Two trip parts of a press rock about one axis, and a post on the frame carries both. A crank is pulled by the hand lever. A latch behind it stops the clutch. They must move independently, by about 11 degrees each.

From the frame's machined pad outward:
- 0: an M12 thread in the iron, 21 mm deep
- 18.9 to 40.7: the crank's bronze bush, 20 mm bore
- 41 to 50.8: the latch, on a 10 mm shoulder screw with 13 mm of M8 thread. The screw's shoulder is 10 mm long and needs a seat 0.1 mm in front of the latch.

A hand force of 50 N becomes 320 N in the trip rod, which pulls on the crank 36.5 mm from the pad. If the brake is slack, the latch also takes a blow as it stops the shaft's 6 J through a rubber buffer. The place is dry and dusty, with 2,000 strokes a day. Quantity: 200 a year.

One post for both pivots keeps crank and latch in line without a second bore in the frame. It is turned from C45 bright bar, so the crank's journal and the seat for the latch's screw come from the same axis.

The foot is 28 mm thick and sits on its shoulder. An M12 stud, 16 mm long, pulls it down. Tightened with only 6 N m, the stud presses with 6 / (0.2 x 0.012) = 2.5 kN, and the post would tip at 2.5 x 14 = 35 N m. The rod's 320 N at 36.5 mm make 12. The 23 left would not hold the latch's blow. Even if the buffer lets the latch's load build up over 5 mm, 6 J end in 2 x 6 / 0.005 = 2.4 kN, and at the latch's middle, 45.9 mm from the pad, these make 110 N m. With the rod's 12 that is 122, 3.5 times what the post would bear, so its foot would lift and could work loose.

So the foot has two flats for a spanner, 22 mm across and from 4 to 16 mm off the pad, and no cross hole: a 5 mm tommy bar bends before the stud is tight enough. On the pad the foot stays round, and keeps its 14 mm to the edge. With 40 N m the stud presses with 40 / (0.2 x 0.012) = 16.7 kN, and the post tips only at 16.7 x 14 = 233 N m. That is 1.9 times the 122, and is used up only if the latch's load builds up within 2.5 mm.

The foot ends at 18.8 mm and the post at 40.9. Between them the 21.8 mm bush has 0.3 of play, so tightening the latch's screw cannot pinch the crank. The journal is 19.94 mm for easy rocking. The M8 thread is 16 mm deep, 3 more than the screw needs.

CAD program (build123d, mm):

```python
"""Latch post."""

from build123d import *


class Chamfer:
    """Marks a corner that is chamfered, not rounded."""

    def __init__(self, leg):
        self.leg = leg


RUN = 0.06  # off a journal in an H8 bore
END_PLAY = 0.2
PITCH = {4: 0.7, 5: 0.8, 6: 1, 8: 1.25, 10: 1.5, 12: 1.75, 14: 2, 16: 2, 20: 2.5, 44: 7, 84: 2, 13.16: 1.337}
THREAD_RELIEF = {8: (2.5, 1), 12: (3, 1.3), 14: (4, 1.5), 16: (4, 1.5), 44: (14, 4.2), 84: (4, 1.5)}  # its width, and its depth, which is also that of the thread's chamfer
SHOULDER = {10: (8, 13, 16, 7), 12: (10, 16, 18, 8)}  # ISO 7379 by its shoulder: thread and its length, head across and high
SHAFT_Z = 495
REAR_BOSS_Y = 256
DRUM_POCKET_Y = 285
LATCH_AT = (-75, SHAFT_Z - 90)
LATCH_Y = 297
LATCH_PIVOT_D = 10
LATCH_POST_D, LATCH_POST_M, LATCH_POST_IN = 28, 12, 16
LATCH_POST_FLATS, LATCH_POST_FLATS_Y, LATCH_POST_FLATS_L = 22, 10, 12  # across, their middle off the pad, and their length
CRANK_T = 10
CRANK_BORE = 20
HOOK_Y = DRUM_POCKET_Y
CRANK_FACE_Y = HOOK_Y - END_PLAY / 2
CRANK_Y = CRANK_FACE_Y - CRANK_T
Y = Vector(0, 1, 0)


def outline(corners):
    """A face through the corners, rounded or chamfered where a corner says so."""
    with BuildSketch() as face:
        Polygon(*[c[:2] for c in corners], align=None)
        for u, v, edge in (c for c in corners if len(c) == 3):
            corner = face.vertices().sort_by_distance((u, v, 0))[0]
            if isinstance(edge, Chamfer):
                chamfer(corner, edge.leg)
            else:
                fillet(corner, edge)
    return face.sketch


def turned(corners, axis=Axis.Z):
    """A revolved outline of (radius, place along Z or Y)."""
    with BuildPart() as part:
        with BuildSketch(Plane.XZ if axis == Axis.Z else Plane.XY):
            add(outline(corners))
        revolve(axis=axis)
    return part.part


def stud_end(d, length):
    """The corners of a thread that runs up to a shoulder at 0, with its relief."""
    (width, depth), r = THREAD_RELIEF[d], d / 2
    return [(0, -length), (r, -length, Chamfer(depth)), (r, -width), (r - depth, -width), (r - depth, 0)]


def rod(at, way, d, length):
    return Solid.make_cylinder(d / 2, length, Plane(origin=at, z_dir=way))


def tapped(at, way, d, depth):
    """A blind thread, drilled three pitches deeper."""
    return rod(at, way, d, depth) + rod(at, way, round(d - PITCH[d], 1), depth + 3 * PITCH[d])


def cut(*tools):
    add(list(tools), mode=Mode.SUBTRACT)


def tap(at, way, d, depth):
    cut(tapped(at, way, d, depth))


def shoulder_thread(d):
    """Size and depth of the thread that takes a shoulder screw."""
    return SHOULDER[d][0], SHOULDER[d][1] + 3


LATCH_PAD, LATCH_PIVOT = ((LATCH_AT[0], y, LATCH_AT[1]) for y in (REAR_BOSS_Y, LATCH_Y - END_PLAY / 2))

r, journal, collar, length = LATCH_POST_D / 2, (CRANK_BORE - RUN) / 2, CRANK_Y - END_PLAY / 2 - REAR_BOSS_Y, LATCH_PIVOT[1] - REAR_BOSS_Y
with BuildPart() as post:
    add(turned([*stud_end(LATCH_POST_M, LATCH_POST_IN), (r, 0), (r, collar, Chamfer(0.5)), (journal, collar), (journal, length, Chamfer(1)), (0, length)], Axis.Y))  # M12
    tap((0, length, 0), -Y, *shoulder_thread(LATCH_PIVOT_D))
    with Locations(*[(0, LATCH_POST_FLATS_Y, side * (LATCH_POST_FLATS + r) / 2) for side in (-1, 1)]):
        Box(2 * r, LATCH_POST_FLATS_L, r, mode=Mode.SUBTRACT)  # flats for a spanner; the stud is tightened with 40 N m

result = post.part
```
